A 145 kg gate swings by hand on a steel pin, under water and on deck. Two steel arms carry it, and each needs a bearing between arm and pin that also takes the gate's weight or lift.

Datum: the arm's outer face, on the pin's axis.
- The arm's bore is 60 H7 and 19 mm long, with a 0.8 mm chamfer.
- The pin is 49.96 mm and has a grease outlet inside the bore's length.
- A fixed plate faces the arm 3 mm away. A 1 mm shim ring, 50 × 62 mm, lies on it. Leave 0.2 to 0.4 mm of end play.
- The arm's end is round, with a radius of 45 mm.
- Radial load is up to 26 kN, and end load 1.4 kN.
- Swing is 100°, a few times a day.

24 are needed a year.

Slow swinging, high load and seawater call for a greased plain bearing. I turn it from phosphor bronze, which doesn't seize on a steel pin, and press it into the arm.

The outside is 60.09 mm for a firm press fit. Pressing closes the bore by about 0.08 mm, so it is turned to 50.08 and ends at 50.00, which leaves 0.04 mm of play on the pin. Bore and outside are cut in one chucking, so they share an axis.

A flange 1.7 mm thick serves as thrust washer. With the 1 mm shim it leaves 0.3 mm of the 3 mm gap. At 76 mm across it rests on the arm's face all round and ends the pressing. The 1.4 kN on the shim's ring is little more than 1 MPa.

The bush is 20.7 mm long over all. The radial pressure is 26,000 / (50 × 20.7) = 25 MPa.

The model, in build123d:

```python
"""Hinge bush. z = 0 is the flange's free face and z runs into the arm, whose outer face lies at z = 1.7."""

import math
from build123d import *

LEAD_IN = 0.8
PIN_D = 50
TONGUE = 25
RELIEF = 3
BUSH_D, BUSH_FLANGE, BUSH_LIP = 60, 76, 1.7  # the shim at each flange is picked from 0.5 to 1.5 thick, to suit the welded gap


def contour(steps, inside=False, edge=LEAD_IN):
    """Points (r, z) along turned steps (diameter, z where it ends[, diameter there]), with each outside corner chamfered."""
    way, points, z = -1 if inside else 1, [], 0
    for k, (d, end, *taper) in enumerate(steps):
        last = taper[0] if taper else d
        before = way * (d - steps[k - 1][-1 if len(steps[k - 1]) > 2 else 0]) / 2 if k else 2 * edge
        after = way * (last - steps[k + 1][0]) / 2 if k + 1 < len(steps) else 2 * edge
        a, b = (min(edge, drop, (end - z) / 3) if drop > 0 and not taper else 0 for drop in (before, after))
        for point in [(d / 2 - way * a, z), (d / 2, z + a), (last / 2, end - b), (last / 2 - way * b, end)]:
            if not points or math.dist(point, points[-1]) > 1e-6:
                points.append(point)
        z = end
    return points


def half_section(outside, inside=None, edge=LEAD_IN):
    """The half section of a turned piece; a step of diameter 0 inside is solid."""
    outer = contour(outside, edge=edge)
    inner = contour(inside, True, edge) if inside else [(0, 0), (0, outer[-1][1])]
    with BuildSketch(Plane.XZ) as section:
        with BuildLine():
            Polyline(*outer, *inner[::-1], close=True)
        make_face()
    return section.sketch


HINGE_BUSH_L = BUSH_LIP + TONGUE - 2 * RELIEF
HINGE_BUSH = [(BUSH_FLANGE, BUSH_LIP), (BUSH_D + 0.09, HINGE_BUSH_L)], [(PIN_D + 0.08, HINGE_BUSH_L)], 0.5  # the bore closes by 0.08 when pressed in

with BuildPart() as bush:
    revolve(half_section(*HINGE_BUSH), Axis.Z)

result = bush.part
```
